Air must leave the flooded lower body of a pool robot through its end walls, out of sight. A trim piece covers each vent. Distances are from the robot's centre along its length, heights from the pool floor, in mm.

- Cover's end face: 204 out at height 77, leaning in by 1 degree; from about 144 it rounds back with a radius of 42. The piece must follow it.
- Pocket for the piece: 43.3 wide at height 127, slightly wider above, and 7 deep, with a back parallel to the face, but upright at 184 above height 169. It is open at the top.
- Vent in the pocket's back: 30 x 4, at height 131.
- A latch's hook lies just below, up to 127.4, and swings outward.
- Sun, chlorine; 6,000 a year.

The piece is seen from the front and must hide a hole, so it is a louvre: six level fins, 6.6 mm apart, on a back 1.8 mm thick. I mould it in ASA, which stands the sun and takes cement. The grooves widen outward, so the mould draws straight off the front.

It is about 43 mm wide and 50 mm high. Its face follows the cover's, and its back leaves 0.1 mm for the cement. The underside slopes up and outward, clear of the hook.

A recess in the back, from 129 to 140.5, faces the vent. Two slots of 30 x 2.4 mm open into the lowest grooves, where the fins shade them. An unbroken land of 3.5 mm between recess and slots would leave the air only the 0.1 mm gap there, and all but shut the vent: once wet, such a gap can hold back up to 2 x 0.072 N/m / 0.0001 m = 1440 Pa, or 147 mm of water, and from the vent up to the lower slot the air has only 13 mm to drive it. So a passage, 30 mm wide and 3 mm deep and moulded from the back like the recess, cuts through the land into the lower slot. That slot, 2.4 mm high, holds back only 6 mm of water and gives the air at least 72 mm2; the upper one stays cut off. The cement must stay off this passage, and the venting must be timed.

The model, in build123d:

```python
"""Grille."""

import math
from functools import cache
from build123d import *

DRAFT = 1
FAR = 600  # longer than any piece
SEAM_Z = 77
BODY_X = 204
CROWN_R, SHOULDER_Z, SHOULDER_R = 1200, 196, 42
CHANNEL_W = 44
POCKET_X = 184
POCKET_DEPTH = 7
VENT_Z = 131
VENT_W = 30
GRILLE_Z, FIN_Z, FIN_PITCH, FINS = 127.5, 142, 6.6, 6


def tan(degrees):
    return math.tan(math.radians(degrees))


def end_plane(x, back=False):
    """Faces along +x, or back; its own x runs across the robot, its own y is the height."""
    s = -1 if back else 1
    return Plane((x, 0, 0), x_dir=(0, s, 0), z_dir=(s, 0, 0))


def drafted(outline, plane, height, draft):
    """The outline, full size on the plane, narrowing as it leaves it."""
    with BuildPart() as prism:
        extrude(outline, amount=height, taper=draft)
    return plane * prism.part


def plan(length, width, radius=0, at=(0, 0)):
    with BuildSketch() as outline:
        with Locations(at):
            RectangleRounded(length, width, radius) if radius else Rectangle(length, width)
    return outline.sketch


def across(points, width, y=0):
    """A side profile through (x, z), drawn out across the robot."""
    with BuildPart() as body:
        with BuildSketch(Plane.XZ.offset(-y)):
            Polygon(*points, align=None)
        extrude(amount=width / 2, both=True)
    return body.part


@cache
def shoulder(inset, foot=SEAM_Z):
    """The lower body's side view, drawn out across the robot."""
    half = BODY_X - inset + (SEAM_Z - foot) * tan(DRAFT)
    with BuildPart() as body:
        with BuildSketch(Plane.XZ) as side:
            with Locations((0, foot)):
                Trapezoid(2 * half, 200, 90 - DRAFT, align=(Align.CENTER, Align.MIN))
            with Locations((0, SHOULDER_Z - CROWN_R)):
                Circle(CROWN_R - inset, mode=Mode.INTERSECT)
            fillet(side.vertices().filter_by(lambda v: v.Y > SEAM_Z + 10 and abs(v.X) > 10), SHOULDER_R - inset)
        extrude(amount=FAR / 2, both=True)
    return body.part


def grille_air_way():
    return across([(BODY_X - 9, VENT_Z - 2), (BODY_X - 5.8, VENT_Z - 2), (BODY_X - 4.6, FIN_Z - 1.5), (BODY_X - 9, FIN_Z - 1.3)], CHANNEL_W - 6)


@cache
def make_grille():
    root = POCKET_X + 0.2
    with BuildPart() as grille:
        add(drafted(plan(CHANNEL_W - 1, 50, 0, (0, GRILLE_Z + 25)), end_plane(root), 22, DRAFT))
        add(shoulder(0), mode=Mode.INTERSECT)
        add(shoulder(POCKET_DEPTH - 0.1), mode=Mode.SUBTRACT)
        # the underside slopes in, to leave room for the latch's hook
        add(across([(BODY_X - 4.8, GRILLE_Z), (BODY_X + 2, GRILLE_Z), (BODY_X + 2, FIN_Z + 8)], FAR), mode=Mode.SUBTRACT)
        with BuildPart(mode=Mode.SUBTRACT):
            for k in range(FINS - 1):
                z = FIN_Z + (k + 0.5) * FIN_PITCH
                add(across([(POCKET_X + 2.2, z - 1.7), (BODY_X + 2, z - 2.1), (BODY_X + 2, z + 2.1), (POCKET_X + 2.2, z + 1.7)], FAR))
            add(shoulder(POCKET_DEPTH - 1.9), mode=Mode.SUBTRACT)
        for k in range(2):
            add(drafted(plan(VENT_W, 2.4, 0, (0, FIN_Z + (k + 0.5) * FIN_PITCH)), end_plane(root), 22, 0), mode=Mode.SUBTRACT)
        add(grille_air_way(), mode=Mode.SUBTRACT)
        # a passage from the recess into the lower slot, for a wet gap behind the land would hold the air back
        passage_top = FIN_Z + 0.5 * FIN_PITCH
        add(across([(BODY_X - 9, FIN_Z - 2), (BODY_X - 5, FIN_Z - 2), (BODY_X - 5, passage_top), (BODY_X - 9, passage_top)], VENT_W), mode=Mode.SUBTRACT)
    return grille.part


result = make_grille()
```
